The last piece of a 20 kg robot arm is the face that tools bolt to. It sits on the output of the final gearbox.

Datum: the tool face.

1. The face follows ISO 9409-1-50-4-M6: rim 63 mm, pilot bore 31.5, four M6 threads and a 6 mm dowel hole on a 50 circle.
2. The gearbox output lies 8 mm behind the face. It is 62 mm across, with eight M4 threads and a 4 mm dowel on a 46 circle.
3. The output stands 3 mm proud of a fixed nose 74 mm across, which must not be touched.
4. Nothing may stand above the tool face.
5. Torque reaches 73 N m, and tools are changed often.
6. 300 a year.
7. A setting gauge marks the zero of the last axis. Its pin needs a hole in the rim, 3 mm across and 5 mm deep, 3 mm behind the face and opposite the tool dowel.

Two bolt circles, 46 and 50 mm, share one small disc, and that sets the layout. The eight M4 screws are turned 22.5° from the M6 threads and the tool dowel. About 2.6 mm of metal then stays between each counterbore and its neighbour.

The M4 heads are 4 mm high and sit 4.4 mm deep, under the face.

C45 steel suits threads only 8 mm deep that are used at every tool change; aluminium threads would wear. The disc is turned, with collar, recess and pilot cut from the back in one clamping so that tools run true to the gearbox. Rim and face follow with the collar in soft jaws, and then the disc is drilled.

A recess 2 mm deep takes the gearbox output and centres the flange, with 1 mm left to the fixed nose. The 63 mm rim would leave only 0.5 mm of wall round that 62 mm recess. The back therefore widens to a collar 70 mm across and 4 mm thick, which leaves 4 mm.

The part in build123d (millimetres):

```python
"""Tool flange."""

import math
from dataclasses import dataclass
from types import SimpleNamespace as Sizes
from build123d import *

def polar(r, angle, at=(0, 0)):
    return at[0] + r * math.cos(math.radians(angle)), at[1] + r * math.sin(math.radians(angle))


def ring_of(pcd, count, start=0, at=(0, 0)):
    return [polar(pcd / 2, start + 360 * k / count, at) for k in range(count)]


PITCH = {3: 0.5, 4: 0.7, 5: 0.8, 6: 1, 8: 1.25, 10: 1.5, 12: 1.75}
CLEAR_D = {3: 3.4, 4: 4.5, 5: 5.5, 6: 6.6, 8: 9, 10: 11, 12: 13.5}
SINK_D = {3: 6.5, 4: 8, 5: 10, 6: 11, 8: 15, 10: 18, 12: 20}


def thread(male, d, pitch, start, end):
    return {"male": male, "d": d, "pitch": pitch, "from": start.position, "to": end.position}


@dataclass
class Bolts:
    """A pattern of screws. seat: the plane under their heads, Z toward the heads. grip: from there to the tapped face. through: that wall, if it is tapped through."""

    d: int
    length: float
    grip: float
    seat: Location
    spots: list
    through: float = 0
    sink: float = 0

    def __post_init__(self):
        self.places = [self.seat * Pos(x, y) for x, y in self.spots]
        self.pitch, self.sink = PITCH[self.d], self.sink or SINK_D[self.d]
        self.depth = self.through or math.ceil(self.length - self.grip + 1.5 * self.pitch)
        self.core = round(self.d - self.pitch + 0.01, 1)
        self.drilled = self.depth + math.ceil(3 * self.pitch)

    def taps(self):
        r, c, top = self.d / 2, self.core / 2, -self.grip
        end = [(0, top - self.depth)] if self.through else [(c, top - self.depth), (c, top - self.drilled), (0, top - self.drilled - 0.6 * c)]
        hole = turned([(0, top + 0.1), (r, top + 0.1), (r, top - self.depth), *end])
        return [place * hole for place in self.places]

    def threads(self, frame):
        """The tapped holes, as a bought part that stands at frame lists them."""
        return [thread(False, self.d, self.pitch, *(frame.inverse() * place * Pos(0, 0, -self.grip - z) for z in (0, self.depth))) for place in self.places]

    def holes(self, above=0.0):
        """Clearance holes, counterbored from that far above the seat."""
        r, low = CLEAR_D[self.d] / 2, -self.grip - 0.1
        top = [(r, 0), (self.sink / 2, 0), (self.sink / 2, above), (0, above)] if above else [(r, 0.1), (0, 0.1)]
        hole = turned([(0, low), (r, low), *top])
        return [place * hole for place in self.places]


@dataclass
class Reamed:
    """Reamed holes, each down from a place whose Z points out of the piece."""

    d: float
    depth: float
    places: list

    def holes(self):
        r = self.d / 2
        hole = turned([(0, 2), (r, 2), (r, -self.depth), (0, -self.depth - 0.6 * r)])
        return [place * hole for place in self.places]


def radial(r, angle, z, at=(0, 0)):
    """A place on a round wall, with Z outward."""
    return Location(Plane((*polar(r, angle, at), z), z_dir=(*polar(1, angle), 0)))


def dowel_seats(size, places, tight=False, depth=0):
    """A dowel stands half in the piece that it is pressed into, and half in the one that slides onto it."""
    return Reamed(size[0] + (-PRESS if tight else PLAY) / 2, depth or size[1] / 2 + 0.5, places)


def gauge_holes(*places):
    """At an axis's zero, a hole in each of its two links lines up with the pins of the setting gauge."""
    return Reamed(*GAUGE_HOLE, list(places))


OVER = Rot(180, 0, 0)
PLAY = 0.04
PRESS = 0.04
DOWEL = (6, 12)
SMALL_DOWEL = (4, 8)
GAUGE_HOLE = (3, 5)
WRIST_REDUCER = Sizes(od=95, flange=8, pcd=84, count=8, screw=4, spigot=74, back=15, nose=74, front=18, output=62, face=21,
                      out_pcd=46, out_count=8, out_screw=4, bore=19, cover=4, ratio_5=100, ratio_6=50, pin=(SMALL_DOWEL, 67.5), way=None, grams=(680, 520, 100))


def pin_place(reducer, output=Pos()):
    """Where the dowel stands on a reducer's output."""
    return output * Pos(*polar(reducer.out_pcd / 2, reducer.pin[1]), reducer.face)


def pin_seat(reducer, output):
    """The hole for that dowel in the link that the output carries."""
    return dowel_seats(reducer.pin[0], [pin_place(reducer, output) * OVER])


PILOT_H = 2
OUTPUT_TURN = Rot(0, 0, 180 / WRIST_REDUCER.out_count)
TOOL_D, TOOL_PCD, TOOL_PILOT, TOOL_T, TOOL_COLLAR = 63, 50, 31.5, 10, (70, 4)
TOOL_BOLTS = Bolts(4, 10, 3.6, Pos(0, 0, -4.4), ring_of(WRIST_REDUCER.out_pcd, WRIST_REDUCER.out_count, 22.5))
TOOL_OUTPUT = Pos(0, 0, PILOT_H - TOOL_T - WRIST_REDUCER.face) * OUTPUT_TURN
TOOL_PIN, TOOL_GAUGE = pin_seat(WRIST_REDUCER, TOOL_OUTPUT), gauge_holes(radial(TOOL_D / 2, 180, -3))
ADAPTER_BOLTS = Bolts(6, 10, 3.5, Pos(0, 0, 3.5), ring_of(TOOL_PCD, 4, 45), TOOL_T - PILOT_H)
TOOL_DOWEL_AT = (TOOL_PCD / 2, 0)


def turned(profile):
    """A solid of revolution about Z from corners (r, z)."""
    return Solid.revolve(Face(Wire.make_polygon([(r, 0, z) for r, z in profile])), 360, Axis.Z)


def revolved(*sides):
    """Inside a BuildPart: a ring or a shaft from corners (r, z), up the outside and down the bore."""
    with BuildSketch(Plane.XZ) as half:
        Polygon(*(corner for side in sides for corner in side), align=None)
    return revolve(half.sketch, Axis.Z)


def flange_profile():
    """Outside and bore of the tool flange, with its face on z = 0."""
    (collar, h), r, pilot, back, c = TOOL_COLLAR, TOOL_D / 2, TOOL_PILOT / 2, WRIST_REDUCER.output / 2, 0.5
    return ([(collar / 2, -TOOL_T), (collar / 2, h - TOOL_T), (r, h - TOOL_T), (r, -c), (r - c, 0)],
            [(pilot + c, 0), (pilot, -c), (pilot, PILOT_H - TOOL_T), (back, PILOT_H - TOOL_T), (back, c - TOOL_T), (back + c, -TOOL_T)])


with BuildPart() as flange:
    revolved(*flange_profile())
    add(TOOL_BOLTS.holes(5) + ADAPTER_BOLTS.taps() + TOOL_PIN.holes() + TOOL_GAUGE.holes(), mode=Mode.SUBTRACT)
    with Locations(TOOL_DOWEL_AT):
        Hole((DOWEL[0] + PLAY / 2) / 2, TOOL_T - PILOT_H)

result = flange.part
```
